We need the sliding member of a hand-set column that carries the head of a rehabilitation machine. Heights are from its own lower end, which rests on the base at the lowest setting.

- It slides and turns in a brass collar of 25.2 mm bore.
- A guide piston, also 25.2 in the bore, sits round it near the bottom. It is held by 5 mm spring pins on a cross axis at 55 mm.
- On top sits a cast lug. Its shoulder is at 380 mm, and a spigot of 20.97 mm diameter reaches 30 mm down inside. One 5 mm pin crosses it 10 mm below the shoulder, parallel to the piston's pins.
- A gas spring with an 18 mm body hangs inside from that spigot.

Bending reaches 90 N m. The surface is in view, gets wiped with disinfectant and must not rust. 300 a year.

The collar and the lug's shoulder fix the outside at 25 mm and the length at 380. What remains is the wall.

I take cold-drawn 304 tube with a 2.5 mm wall, sawn to length and polished. It doesn't rust, and its drawn surface already suits a sliding fit. The 20 mm bore leaves 1 mm all round the gas spring.

The spigot needs more room, so the top is bored to 21 mm. The bore is 31 mm deep, 1 mm more than the spigot, so that the lug seats on its shoulder and not on the step.

That bored end is the weakest place: a 2 mm wall with a 5 mm hole through both sides. Its section modulus is about 560 mm³, so 90 N m gives 161 MPa even if the spigot helps nothing. The plain tube has 906 mm³ and sees 99 MPa.

Both cross holes are 5 mm and run right through, parallel, so one jig drills them.

The model, in CadQuery:

```python
"""Inner tube."""

import cadquery as cq

INNER_D = 25
INNER_WALL = 2.5
COLLAR_H = 55
COLLAR_TOP = 370
COLLAR_SOCKET = 20
LIFT_DOWN, LIFT_UP = 35, 215  # 250 of travel, down and up from the height at which the column is drawn
PISTON_L = 60
PIN_D = 5
PITCH_Z = 445
COLLAR_Z = COLLAR_TOP - COLLAR_H
PISTON_Z = COLLAR_Z + COLLAR_SOCKET - LIFT_UP - PISTON_L
SHOULDER_R = 30
SPIGOT_D = 21
SPIGOT_L = 30
SPIGOT_PIN = 10
INNER_TOP = PITCH_Z - SHOULDER_R
INNER_L = INNER_TOP - LIFT_DOWN
INNER_PINS = (PISTON_Z + PISTON_L / 2 - LIFT_DOWN, INNER_L - SPIGOT_PIN)

pins = (
    cq.Workplane("XZ")
    .pushPoints([(0, z) for z in INNER_PINS])
    .circle(PIN_D / 2)
    .extrude(INNER_D, both=True)
)

tube = (
    cq.Workplane("XY")
    .circle(INNER_D / 2)
    .extrude(INNER_L)
    .faces(">Z")
    .workplane()
    .cboreHole(INNER_D - 2 * INNER_WALL, SPIGOT_D, SPIGOT_L + 1)
    .cut(pins)
)

result = tube
```
